On a driverless truck's steel hatch, one housing carries the emergency stop button, covers two radio antennas and shades an obstacle scanner. Measure from the button's axis and the hatch's surface. The button needs a 22.3 mm panel hole facing up and reaches 36 mm inside. The antennas stand 45 mm to each side and are 53 mm tall; their signal must get out. The scanner's axis is 147 mm ahead; it leans forward, 44 mm tall at its back and 37 mm at its front, and needs a free view forward and to both sides. A lifting handle of 12 mm rod crosses 102 mm ahead, its top at 44 mm. The hatch has M3 threads at 92 mm to each side, 20 mm ahead and behind. People will hit the button hard with a flat hand. Build 200 a year.

Metal would shut in the antennas, so the housing is plastic. I mould it in ABS, which takes blows and lets screw ears, ribs and visor come in one piece. At 200 a year the mould weighs on the price; the ribs and the cut-away visor are what it pays for.

The body is 172 x 82 mm and 68 mm high, with 3 mm walls and 1.5 degrees of draft. Its nose reaches out over the scanner as a visor. The visor's edge is 46 mm up, 2 mm above the handle, and leaves the view open below. The scanner's raised back ends about 2 mm below that edge.

Behind the handle a cross rib closes the room that holds antennas and button. Two ribs under the roof, 22 mm to each side of the button, carry the blow to the walls. All ribs are thinner than the wall, to limit sink marks. The body's upright corners are rounded to 14 mm outside, and the top edge to 5 mm. Four ears take the M3 screws from above.

CAD program (build123d, mm):

```python
"""Console. The origin is on the hatch's surface, 12 mm ahead of the button's axis; -y points ahead and z up."""

from build123d import *

SIDES = (1, -1)
CLEAR = {3: 3.4, 4: 4.5, 5: 5.5, 6: 6.6, 8: 9, 10: 11}  # ISO 273 medium
PANEL_HOLE = 22.3  # IEC 60947-5-1 push buttons
CONSOLE_Y, CONSOLE_SIZE, CONSOLE_H, CONSOLE_R, CONSOLE_WALL, CONSOLE_DRAFT = 12, (172, 82), 68, 14, 3, 1.5
NOSE_HALF, NOSE_TIP_HALF, NOSE_Y, NOSE_ROOT_Y, NOSE_UNDER, NOSE_TIP_H = 49, 35, -161, -68, 46, 54
NOSE_R, NOSE_BROW_Y, NOSE_BROW_R, CONSOLE_EDGE_R = 16, -36, 50, 5
CONSOLE_FILLET = CONSOLE_WALL / 2  # in the corners between walls; half of it at the low ribs
CONSOLE_SCREWS = (184, 40)
CONSOLE_EAR_W = 10
RIB_X = 22
RIB_Y = -64
RIB_H = 17


def grid(size, at=(0, 0)):
    """The corners of a rectangle of holes; a size of 0 gives a pair."""
    return [(at[0] + x, at[1] + y) for x in sorted({-size[0] / 2, size[0] / 2}) for y in sorted({-size[1] / 2, size[1] / 2})]


def on(place, spots, z=0):
    return [place * Pos(x, y, z) for x, y in spots]


def holes(places, d, depth=None):
    with Locations(*places):
        Hole(d / 2, depth)


def outline(points, r=0):
    """A closed outline; its corners are rounded to r."""
    with BuildSketch() as sketch:
        with BuildLine():
            FilletPolyline(*points, radius=r, close=True) if r else Polyline(*points, close=True)
        make_face()
    return sketch.sketch if sketch.face().normal_at().Z > 0 else outline(points[::-1], r)


def mirrored(points):
    """The right half of an outline, and its image."""
    return points + [(-x, y) for x, y in points[::-1]]


BACK = (0, 1, 0)
FLAT = Location()
CONSOLE_HOLES = grid(CONSOLE_SCREWS, (0, CONSOLE_Y))
CONSOLE_RIM = [(NOSE_Y - 20, NOSE_UNDER), (NOSE_ROOT_Y - 12, NOSE_UNDER), (NOSE_ROOT_Y, 0)]  # y and z of the visor's lower edge
CONSOLE_FRONT, CONSOLE_BACK = CONSOLE_Y - CONSOLE_SIZE[1] / 2, CONSOLE_Y + CONSOLE_SIZE[1] / 2


def console_form(inset):
    """A box with a nose, down to the hatch: the console's outside, or set in by its wall, its inside."""
    half, nose, top, front = CONSOLE_SIZE[0] / 2 - inset, NOSE_HALF - inset, CONSOLE_H - inset, CONSOLE_FRONT + inset
    with BuildPart() as part:
        with BuildSketch():
            add(outline(mirrored([(NOSE_TIP_HALF - inset, NOSE_Y + inset), (nose, NOSE_ROOT_Y - 20), (nose, front), (half, front), (half, CONSOLE_BACK - inset)])))
            fillet([v for v in vertices() if v.Y < front - 1], NOSE_R - inset)
            fillet([v for v in vertices() if abs(v.X) > half - 1], CONSOLE_R - inset)
            fillet([v for v in vertices() if abs(v.X) < nose + 1 and abs(v.Y - front) < 1], CONSOLE_FILLET + inset)
        extrude(amount=CONSOLE_H + 1, taper=CONSOLE_DRAFT)
        with BuildSketch(Plane.YZ):
            add(outline([(CONSOLE_BACK, 0), (CONSOLE_BACK, top), (NOSE_BROW_Y, top), (NOSE_Y, NOSE_TIP_H - inset), (NOSE_Y, 0)]))
            fillet(vertices().filter_by_position(Axis.X, NOSE_BROW_Y - 1, NOSE_BROW_Y + 1), NOSE_BROW_R - inset)
        extrude(amount=CONSOLE_SIZE[0], both=True, mode=Mode.INTERSECT)
        fillet([edge for edge in edges() if edge.bounding_box().min.Z > NOSE_UNDER and abs((edge % 0.5).Z) < 0.5], CONSOLE_EDGE_R - inset)
    return part.part


def console_room():
    """The inside, less three ribs: one shuts the room behind the lidar, two carry a blow on the stop button"""
    rib_z = CONSOLE_H - RIB_H
    with BuildPart() as room:
        add(console_form(CONSOLE_WALL))
        extrude(Plane.YZ * outline([(RIB_Y + y, z) for y, z in mirrored([(0.6, 0), (1.25, CONSOLE_H)])]), NOSE_HALF, both=True, mode=Mode.SUBTRACT)
        fillet([edge for edge in edges().filter_by_position(Axis.Y, RIB_Y - 2, RIB_Y + 2) if edge.center().Z > 1], CONSOLE_FILLET)
        for s in SIDES:
            section = outline([(s * RIB_X + x, z) for x, z in mirrored([(0.7, rib_z), (1, CONSOLE_H)])])
            extrude(Plane.XZ.offset(-RIB_Y) * section, 2 * CONSOLE_SIZE[1], dir=BACK, mode=Mode.SUBTRACT)
        fillet([edge for edge in edges() if abs(abs(edge.center().X) - RIB_X) < 1.1 and edge.center().Z > rib_z + 1], CONSOLE_FILLET / 2)
    return room.part


with BuildPart() as part:
    with BuildSketch():  # ears for the screws
        with Locations(*grid((0, CONSOLE_SCREWS[1]), (0, CONSOLE_Y))):
            SlotCenterToCenter(CONSOLE_SCREWS[0], CONSOLE_EAR_W)
    extrude(amount=CONSOLE_WALL, taper=CONSOLE_DRAFT)
    fillet(edges().group_by(Axis.Z)[-1], 1)
    add(console_form(0))
    fillet([edge for edge in edges() if 0.1 < edge.center().Z < CONSOLE_WALL + 0.1 and abs(abs(edge.center().X) - CONSOLE_SIZE[0] / 2) < 0.5], CONSOLE_FILLET)
    add(console_room(), mode=Mode.SUBTRACT)
    extrude(Plane.YZ * outline([*CONSOLE_RIM, (CONSOLE_RIM[0][0], 0)]), CONSOLE_SIZE[0], both=True, mode=Mode.SUBTRACT)  # the nose is a visor over the obstacle lidar
    holes(on(FLAT, CONSOLE_HOLES), CLEAR[3], CONSOLE_WALL)
    holes([Pos(0, CONSOLE_Y, CONSOLE_H)], PANEL_HOLE, CONSOLE_WALL)

result = part.part
```
